Boards slide through a thickness planer over a flat steel bed. A rail along each side of the bed keeps the board's edge within the reach of the cutters.

- The bed is 357 mm wide and 270 mm long. The cutters reach 165.8 mm to each side of its middle, and the board must stay just inside that.
- The base has M4 threads under the bed, 172 mm from the middle, at mid-length and 115 mm before and behind it.
- At the lowest setting, parts of the cutting carriage come down to 4.4 mm above the bed, over the rail.
- Boards as thin as 5 mm must still touch the rail. Their edges rub along it, in wood dust.
- Two rails a machine, 8,000 a year.

The rail has to fit between the board's edge and the bed's edge, under a carriage that leaves 4.4 mm. A flat strip does it: 13 mm wide, 3 mm thick and 270 mm long. Its inner edge then stands at 165.5 mm, 0.3 mm inside the cut, and its outer edge is flush with the bed. A 5 mm board overlaps its full height.

Screw heads must not stand up into the carriage's room, so the three 4.5 mm holes are countersunk to 9 mm. The sink is 2.25 mm deep and leaves 0.75 mm of straight hole below.

The holes lie on the centre line and evenly about the middle, so one part fits both sides. It is laser cut from DC01 sheet, countersunk and blackened. The corners have a 3 mm radius, so no board catches on them.

CAD program (CadQuery, mm):

```python
"""Guide rail. The origin is the middle of its underside, which lies on the bed 172 mm to the side of the bed's middle."""

import cadquery as cq

BED_Y = 135
RAIL_W, RAIL_T, RAIL_HOLES = 13, 3, (-115, 0, 115)  # the rails stand just inside the width of the cut

rail = (
    cq.Workplane("XY")
    .box(RAIL_W, 2 * BED_Y, RAIL_T, centered=(True, True, False))
    .edges("|Z")
    .fillet(3)
    .faces(">Z")
    .workplane(origin=(0, 0, RAIL_T))
    .pushPoints([(0, y) for y in RAIL_HOLES])
    .cskHole(4.5, 9, 90)
)

result = rail
```
